- Pivot on the right of a robot's wrist, opposite the drive. It also houses a cross shaft and limits the bend.
- Datum: wrist's right flank, on the bend axis; outward positive.
- Wrist: bore 34 H7; six M3 threads on a 42 mm circle, the first 30 degrees from straight ahead.
- Pivot bearing: 50 x 62 x 6, from 2 to 8 mm; the outer ring sits in the forearm, whose outer face lies 11 mm out.
- Cross shaft: two bearings 8 x 16 x 5, from -18 to -13 and from 5 to 10 mm.
- Stop pads on the forearm: 11 to 19 mm out, radius 23.5 to 33.5, to be met 120.5 degrees either way from straight.
- A belt runs back from the axis, from 12 mm out, within 12.5 mm of the centre line.
- Stop torque: 54 N m, from drive and load together.
- 1,000 a year.

Three bearings have to run true to one axis, so I turn this from C45, with the pilot and the 50 mm seat made in one chucking and that seat then ground. The pilot is 33.96 mm, a close slide in the wrist. The cross shaft's bearings sit in 16 mm seats at the two ends of the bore, and the bore narrows to 14 mm between them, which gives each its shoulder.

The stop is a dog left standing when the rim is milled away: 8 mm wide, 9.5 mm high, from radius 23 to 33.5. It starts that far out to swing past the belt, and clears it by about 5 mm at full bend. At a mean radius of 28.5 mm, 54 N m makes 1.9 kN on the pad.

The weak spot is under the dog. Where the flange passes over the bearing it is only 1.5 to 2 mm thick, so I want a stop test before release.

The six screw heads are sunk 3.5 mm, below the outer face. The screws also carry the stop torque into the wrist, by friction: 54 N m at their radius of 21 mm is 2.6 kN. At a friction of 0.15, class 8.8 with about 2.2 kN of preload each holds 2.0 kN and would slip; class 12.9 with about 3.8 kN each holds 3.4 kN. So they must be of class 12.9.

CAD program (CadQuery, mm):

```python
"""A5 stub shaft."""

import cadquery as cq

PLAY = 0.04
RACE_FIT = 0.008
GAP = 1
CLEARANCE = {2.5: 2.9, 3: 3.4, 4: 4.5, 5: 5.5, 6: 6.6, 10: 11}
SMALL_SHOULDER = 5
MITRE_BACK = 23
BEARING_5 = (50, 62, 6)
BEARING_6 = (8, 16, 5)
FORE_Y = 43
FORE_SPLIT = 53
WRIST_MOTOR_Y = 48
BEARING_5_Y = 44
DOG_5 = (23, 33.5, 8, 9.5)
WRIST_Y = FORE_Y - GAP
STUB_5_PILOT = 34
STUB_5_PCD = 42
STUB_5_L = 10
SHIM_T = 1
CROSS_BEARINGS = (MITRE_BACK + SHIM_T, WRIST_MOTOR_Y + SMALL_SHOULDER - SHIM_T - BEARING_6[2])


def turned(outside, inside):
    """A piece's turned body about z, from its outside and its bore, each as points (diameter, height) from below."""
    profile = [(d / 2, z) for d, z in [*outside, *inside[::-1]]]
    return cq.Workplane("XZ").polyline(profile).close().revolve(360, (0, 0, 0), (0, 1, 0))


def round_dog():
    """What is milled from the stub's rim, so that its dog is left standing."""
    inner, outer, width, _ = DOG_5
    return (
        cq.Sketch()
        .circle(outer + 8)
        .circle(inner - 7, mode="s")
        .push([(outer, 0)])
        .rect(2 * outer, width, mode="s")
        .reset()
        .vertices()
        .fillet(7.2)
        .reset()
    )


pilot, seat, race, width = STUB_5_PILOT - PLAY, BEARING_5_Y + BEARING_5[2] - WRIST_Y, BEARING_6[1] - RACE_FIT, BEARING_6[2]
low, high = CROSS_BEARINGS[0] - WRIST_Y, CROSS_BEARINGS[1] + width - WRIST_Y
clear, crest = FORE_SPLIT + 0.8 - WRIST_Y, STUB_5_L + DOG_5[3]

stub = turned(
    [(pilot - 1, low), (pilot, low + 0.5), (pilot, 0), (BEARING_5[0] - 1, 0), (BEARING_5[0] + RACE_FIT, 1), (BEARING_5[0] + RACE_FIT, seat), (BEARING_5[0] + 3, seat),
     (BEARING_5[0] + 3, seat + 0.5), (BEARING_5[1] - 2, seat + 0.5), (BEARING_5[1] - 2, clear), (2 * DOG_5[1], clear), (2 * DOG_5[1], crest)],
    [(race + 0.6, low), (race, low + 0.3), (race, low + width), (race - 2, low + width), (race - 2, high - width), (race, high - width), (race, high - 0.3), (race + 0.6, high),
     (2 * DOG_5[0], high), (2 * DOG_5[0], crest)],
)
stub = (
    stub.copyWorkplane(cq.Workplane("XY", origin=(0, 0, STUB_5_L)))
    .polarArray(STUB_5_PCD / 2, 30, 360, 6)
    .cboreHole(CLEARANCE[3], 6, 3.5, depth=STUB_5_L)
)
rim = cq.Workplane("XY", origin=(0, 0, crest - DOG_5[3])).placeSketch(round_dog()).extrude(DOG_5[3])

result = stub.cut(rim)
```
